Two of these, facing each other, hold cylindrical workpieces 40 mm in diameter on a training station's air gripper. 200 a year.

Heights are measured down from the jaw's lower face, distances out from the gripper's axis.

- Jaw face: 14 mm across and 12 mm long, centred 8.5 mm out when a piece is held. Two M3 threads, 8 mm apart across it. Only 2.5 mm of the jaw's flanks is exposed.
- A 25 mm high piece reaches from 22.5 to 47.5 mm down. A 40 mm high piece has its top 7.8 mm down.
- The nest's rim comes to 2 mm above the piece's underside.
- Each jaw opens by 4 mm and, when empty, closes by 2 mm more than on a piece.
- Pieces are released between side rails 62 mm apart.
- Up to 40 N per jaw. The piece must centre itself sideways.

The jaw sits above the piece, but the piece's flank is gripped 17.3 mm out, beyond the jaw's end at 14.5 mm. So the finger is an L: a foot reaches outward over the piece, and a blade hangs down beside it.

The foot is 5 mm thick, leaving 2.8 mm over the taller piece. Its two 2 mm ridges straddle the jaw's flanks and stop it turning; two countersunk M3 screws hold it. At 40 N with a 31 mm lever, the 24 × 5 mm foot sees 1,240 / 100 = 12 MPa, little for 6061-T6.

The blade is 8.3 mm thick, so the open fingers span 59 mm between the 62 mm rails. It ends 40 mm down, 7.5 mm above the piece's underside and clear of the nest's rim.

A flute 20 mm wide and 3.2 mm deep gives two edges that centre the piece. The round needs only 2.7 mm of that depth, so it never touches the bottom. The edges meet the round at 30° (sine 10 / 20), so a piece just off centre slides home if friction is below tan 30° = 0.58. Dry acetal on anodised aluminium has about 0.2 to 0.3, and an aluminium piece more, about 0.4. The angle shrinks as the piece lies further off, but at 0.4 it still comes home from 2.5 mm. An 8 mm flute would meet the round at only 11.5°, a limit of 0.20, and the piece could stay off centre. The wide flute brings the gripping faces further in, yet the open fingers clear the piece by 1.3 mm a side. The finger is milled from flat bar and anodised black.

The model, in FreeCAD:

```python
"""Finger. Its foot seats on the jaw at z = 0; its gripping face is x = 0."""

import math
import FreeCAD as App
import Part
from FreeCAD import Vector

CLEAR = {2: 2.4, 3: 3.4, 4: 4.5, 5: 5.5, 8: 9, 10: 11}
JAW_RESERVE = 2
JAW_GAP = 1
JAW_L = 12
JAW_W = 14
JAW_SCREWS = 8
JAW_X = (JAW_GAP + JAW_L) / 2 + JAW_RESERVE
FINGER_T, FINGER_W, FINGER_DOWN, FINGER_FLUTE, FLUTE_DEEP, FLUTE_R = 8.3, 24, 40, 20, 3.2, 3.2  # the flute's edges meet the piece at 30 degrees, so it slides to the centre
FINGER_FOOT, FINGER_KEY = (22.5, 5), 2  # the foot stays above the taller workpiece
PIECE_D = 40
FINGER_X = math.sqrt(PIECE_D**2 - FINGER_FLUTE**2) / 2  # from the gripper's axis to the gripping face, when the flute's two edges touch the piece


def pair(a):
    return (-a / 2, a / 2)


def slab(x, y, z):
    """A box between two x, two y and two z."""
    return Part.makeBox(x[1] - x[0], y[1] - y[0], z[1] - z[0], Vector(x[0], y[0], z[0]))


def countersunk(d, depth, at):
    """For ISO 10642."""
    hole = Part.makeCylinder(CLEAR[d] / 2, depth, at)
    return hole.fuse(Part.makeCone(1.12 * d, d / 2, 0.62 * d, at))


JAW_HOLES = [Vector(0, y, 0) for y in pair(JAW_SCREWS)]

foot_l, foot_t = FINGER_FOOT
foot = (-FINGER_T, foot_l - FINGER_T)

finger = slab((-FINGER_T, 0), pair(FINGER_W), (-FINGER_DOWN, 0))
tip_edges = [
    e for e in finger.Edges
    if abs(e.CenterOfMass.y) > FINGER_W / 2 - 0.01 and e.CenterOfMass.z < -FINGER_DOWN + 0.01
]
finger = finger.makeFillet(2, tip_edges)

flute = slab((-FLUTE_DEEP, 0), pair(FINGER_FLUTE), (-foot_t - FINGER_DOWN, -foot_t))
flute_edges = [
    e for e in flute.Edges
    if abs(e.CenterOfMass.y) > FINGER_FLUTE / 2 - 0.01 and e.CenterOfMass.z > -foot_t - 0.01
]
finger = finger.cut(flute.makeFillet(FLUTE_R, flute_edges))

finger = finger.fuse(slab(foot, pair(FINGER_W), (-foot_t, FINGER_KEY))).removeSplitter()
finger = finger.cut(slab(foot, pair(JAW_W + 0.1), (0, FINGER_KEY)))  # keyed on the jaw's flanks
for at in JAW_HOLES:
    finger = finger.cut(countersunk(3, foot_t, Vector(FINGER_X - JAW_X, 0, -foot_t) + at))

result = finger.removeSplitter()
Part.show(result)
```
